- Drives the swing of a robot arm from a servo motor: up to 3,500 rpm, 21.5 N m peak, reversing all day.
- Levels count from the motor's face along its shaft. The shaft is 22 mm across with a 6 mm key, has its shoulder at 7 mm and ends at 45 mm, with an M6 thread in the end.
- Meshes with a hardened wheel: 64 teeth, module 2, 20°, teeth from 27 to 45 mm, shafts 96 mm apart.
- Runs in grease, in a round room 78 mm across whose floor is at 59 mm.
- Play in the mesh shows up at the torch, so keep it small.
- 300 a year.

The centre distance settles the teeth: 2 × 96 / 2 − 64 = 32, a reduction of 2 to 1. At peak the tooth force is 21.5 / 0.032 = 670 N. That is modest, but it reverses constantly at speed, so I choose 16MnCr5, case-hardened for wear with a tough core.

The teeth are 22 mm wide against the wheel's 18, which covers the mesh with 2 mm to spare at each end. A 40 mm hub runs back to the shaft's shoulder. The pinion ends 2 mm past the shaft, so a washer under the end screw clamps the pinion and not the shaft. The tooth thickness is reduced by 0.1 mm for running play.

It is turned, broached for the key, hobbed and hardened. Then the bore is ground, since hardening moves it and the teeth must run true to the shaft. The 68 mm tip circle leaves 5 mm all round in the room.

The model, in FreeCAD:

```python
"""S pinion. The motor's face lies at z = 265 and its shaft points down, so a level in the brief is 265 - z."""

import math
import FreeCAD as App
import Part
from FreeCAD import Vector

S_MOTOR_SEAT = 265
GEAR_MODULE = 2
PINION_TEETH = 32
BACKLASH = 0.1
MAIN_SERVO_SHAFT = 22
MAIN_SERVO_KEY = 6


def polar(radius, angle, z=0):
    return Vector(radius * math.cos(math.radians(angle)), radius * math.sin(math.radians(angle)), z)


def spun(profile):
    """A profile of (radius, level) revolved about the Z axis."""
    points = [Vector(r, 0, z) for r, z in profile]
    face = Part.Face(Part.makePolygon(points + points[:1]))
    return face.revolve(Vector(0, 0, 0), Vector(0, 0, 1), 360)


def involute(module, teeth, radius):
    """Half the angle, in degrees, that a 20 degree tooth takes up at that radius."""
    roll = lambda a: math.tan(a) - a
    pitch, pressure = module * teeth / 2, math.radians(20)
    return math.degrees((math.pi * module / 2 - BACKLASH) / (2 * pitch) + roll(pressure) - roll(math.acos(min(1, pitch * math.cos(pressure) / radius))))


def tooth_gaps(teeth, span):
    """The gaps between spur teeth, the first tooth on +x."""
    root, tip = GEAR_MODULE * (teeth / 2 - 1.25), GEAR_MODULE * (teeth / 2 + 1.1)
    radii = [root + (tip - root) * k / 4 for k in range(5)]
    flanks = [[polar(r, 180 / teeth + side * (180 / teeth - involute(GEAR_MODULE, teeth, r)), span[0]) for r in radii] for side in (-1, 1)]
    curves = []
    for flank in flanks:
        curve = Part.BSplineCurve()
        curve.interpolate(flank)
        curves.append(curve.toShape())
    outer = Part.LineSegment(flanks[0][-1], flanks[1][-1]).toShape()
    inner = Part.LineSegment(flanks[1][0], flanks[0][0]).toShape()
    gap = Part.Face(Part.Wire([curves[0], outer, curves[1], inner]))
    tool = gap.extrude(Vector(0, 0, span[1] - span[0]))
    return [tool.rotated(Vector(0, 0, 0), Vector(0, 0, 1), 360 * k / teeth) for k in range(teeth)]


PINION_SPAN = (218, 240)
SHAFT_SHOULDER = 7  # from a large motor's face
KEYWAY_TOP = MAIN_SERVO_SHAFT / 2 + 2.8  # DIN 6885
EDGE = 0.5  # chamfer on the turned corners

bottom, shoulder = PINION_SPAN
top = S_MOTOR_SEAT - SHAFT_SHOULDER
tip = GEAR_MODULE * (PINION_TEETH + 2) / 2
hub = 40 / 2
bore = MAIN_SERVO_SHAFT / 2

pinion = spun([
    (tip - EDGE, bottom),
    (tip, bottom + EDGE),
    (tip, shoulder - EDGE),
    (tip - EDGE, shoulder),
    (hub, shoulder),
    (hub, top - EDGE),
    (hub - EDGE, top),
    (bore + EDGE, top),
    (bore, top - EDGE),
    (bore, bottom + EDGE),
    (bore + EDGE, bottom),
])
# The seam of the turned faces falls in a tooth gap and in the keyway
pinion = pinion.rotated(Vector(0, 0, 0), Vector(0, 0, 1), 180 / PINION_TEETH)

keyway = Part.makeBox(KEYWAY_TOP, MAIN_SERVO_KEY, S_MOTOR_SEAT - bottom, Vector(0, -MAIN_SERVO_KEY / 2, bottom))
pinion = pinion.cut(tooth_gaps(PINION_TEETH, PINION_SPAN) + [keyway])

result = pinion
Part.show(result)
```
